This is the rear corner post of a welded side frame in a wall cabinet. We need 8,000 a year, one piece for left and right, turned end for end.

Datum: the post's outer rear corner at mid height; x inward, y forward.

- Covers 503.6 mm apart, above and below.
- Two depth beams, welded on: channels with webs at x 13.5 and 52, their backs 251.8 mm from mid height.
- M8 wall anchors at x 24, 194 mm above and 170 mm below mid height, with 24 mm washers. Upper pull 510 N, shear 205 N each. The post must hang over fitted bolts, and a drill and socket must reach them from the front.
- Two wall pads, 37 mm wide, 52 mm high and 6.35 mm thick, tacked behind the rear flange at x 3 to 40, centred 182 mm above and below mid height. Their keyholes match the post's. They stand on the wall, and the anchors clamp them.
- Rear panel: M4 screws at x 46, ±200 mm.
- Side panel: 18 mm deep, outer face at x −2, edge at y 55.5. The post stops it flush.
- Panel latch: a tongue 14 mm high and 6.3 mm thick, centred at x 8.55, 145.5 mm from mid height, reaching back to y 50.

An open channel gives the welder two edges to join to each beam, and leaves the anchors in reach. I fold it from 1.52 mm DC01, turret punched, and coat it after welding.

The rear flange is 52 mm wide, so its edge meets the beams' inner webs. The side is 54 mm wide. The second flange ends at x 13.5, where the outer web is welded. Over the middle 316 mm it runs on to x 16 and turns into a 12 mm lip, 18 mm behind the panel's face: that is the panel's stop. The lip ends 12 mm short of the nearer anchor, where the flange leaves 10.5 mm around the bolt's axis for drill and socket.

Each keyhole is a 17 mm hole with a 34 × 10 mm slot up and down, so the post works either way up. The latch slots, 17 × 7.8 mm, are doubled for the same reason. Extruded holes give the M4 screws 2.7 mm of thread.

CAD program (FreeCAD, mm):

```python
"""Rear upright."""

import math

import FreeCAD as App
import Part
from FreeCAD import Vector

WIDTH = 600
HEIGHT = 506
SHEET = 1.21
HEAVY = 1.52
M4 = 4
COLLAR = SHEET  # the height of an extruded hole
SIDE = WIDTH / 2
FRAME_X = SIDE - 2
UPRIGHT, UPRIGHT_LENGTH = 54, HEIGHT - 2 * (SHEET + 0.5)
REBATE, REBATE_LENGTH = 12, 316  # the lip that stops a side panel; it ends short of the keyholes, to let drill and socket pass
KEYHOLE_X, KEYHOLE_Z, KEYHOLE_D, KEYHOLE_SLOT = 274, 182, 17, (34, 10)  # for M8 through-bolts with 24 mm washers, drilled through the slot's top
KEEPER = (17, 7.8)  # the slot that takes a latch's tongue
BEAM_X = 246
BEAM_OUTER = 284.5
REAR_SCREWS = (504, 400)
PANEL_DEPTH = 18
LATCH_Z = 145.5
BOLT_SLOT_Z = 10.55


def make_prism(points, length):
    """An upright prism, centred on z = 0."""
    corners = [Vector(x, y, -length / 2) for x, y in points]
    return Part.Face(Part.makePolygon(corners + corners[:1])).extrude(Vector(0, 0, length))


def round_corners(prism, radius, points):
    """Fillet the upright edges at the given points."""
    middles = [Vector(x, y, 0) for x, y in points]
    edges = [e for e in prism.Edges if any(e.CenterOfMass.distanceToPoint(m) < 1e-4 for m in middles)]
    return prism.makeFillet(radius, edges)


def make_upright(t):
    """The post before its keyholes and screw holes. Its outer corner is the z axis, and its ends are alike; x runs outward here, so the brief's x is negative."""
    flange, rebate, root = FRAME_X - BEAM_X, FRAME_X - SIDE + PANEL_DEPTH, FRAME_X - BEAM_OUTER
    channel = make_prism([
        (-flange, 0), (0, 0), (0, UPRIGHT), (-root, UPRIGHT),
        (-root, UPRIGHT - t), (-t, UPRIGHT - t), (-t, t), (-flange, t),
    ], UPRIGHT_LENGTH)
    channel = round_corners(channel, t, [(-t, t), (-t, UPRIGHT - t)])
    channel = round_corners(channel, 2 * t, [(0, 0), (0, UPRIGHT)])
    lip = make_prism([
        (-root, UPRIGHT), (-rebate, UPRIGHT), (-rebate, UPRIGHT + REBATE),
        (-rebate - t, UPRIGHT + REBATE), (-rebate - t, UPRIGHT - t), (-root, UPRIGHT - t),
    ], REBATE_LENGTH)
    lip = round_corners(lip, t, [(-rebate, UPRIGHT)])
    lip = round_corners(lip, 2 * t, [(-rebate - t, UPRIGHT - t)])
    keepers = [
        Part.makeBox(
            KEEPER[1], t, KEEPER[0],
            Vector(SIDE - FRAME_X - BOLT_SLOT_Z - KEEPER[1] / 2, UPRIGHT - t, z - KEEPER[0] / 2),
        )
        for z in (-LATCH_Z, LATCH_Z)
    ]
    return channel.fuse(lip).cut(keepers)


def make_keyhole(x, z):
    """A round hole and an upright slot on the same centre, as one cutter."""
    length, width = KEYHOLE_SLOT
    r, w, end = KEYHOLE_D / 2, width / 2, length / 2
    h = end - w  # where the slot's round ends start
    k = math.sqrt(r**2 - w**2)  # where the slot's sides meet the round hole

    def at(dx, dz):
        return Vector(x + dx, 0, z + dz)

    outline = [
        Part.LineSegment(at(w, -h), at(w, -k)),
        Part.Arc(at(w, -k), at(r, 0), at(w, k)),
        Part.LineSegment(at(w, k), at(w, h)),
        Part.Arc(at(w, h), at(0, end), at(-w, h)),
        Part.LineSegment(at(-w, h), at(-w, k)),
        Part.Arc(at(-w, k), at(-r, 0), at(-w, -k)),
        Part.LineSegment(at(-w, -k), at(-w, -h)),
        Part.Arc(at(-w, -h), at(0, -end), at(w, -h)),
    ]
    return Part.Face(Part.Wire([c.toShape() for c in outline])).extrude(Vector(0, HEAVY, 0))


keyholes = [make_keyhole(KEYHOLE_X - FRAME_X, z) for z in (-KEYHOLE_Z, KEYHOLE_Z)]

# extruded holes, tapped
screws = [Vector(REAR_SCREWS[0] / 2 - FRAME_X, 0, z) for z in (-REAR_SCREWS[1] / 2, REAR_SCREWS[1] / 2)]
collars = [Part.makeCylinder((M4 + HEAVY) / 2, HEAVY + COLLAR, p, Vector(0, 1, 0)) for p in screws]
bores = [Part.makeCylinder(M4 / 2, HEAVY + COLLAR, p, Vector(0, 1, 0)) for p in screws]

result = make_upright(HEAVY).cut(keyholes).fuse(collars).cut(bores).removeSplitter()
Part.show(result)
```
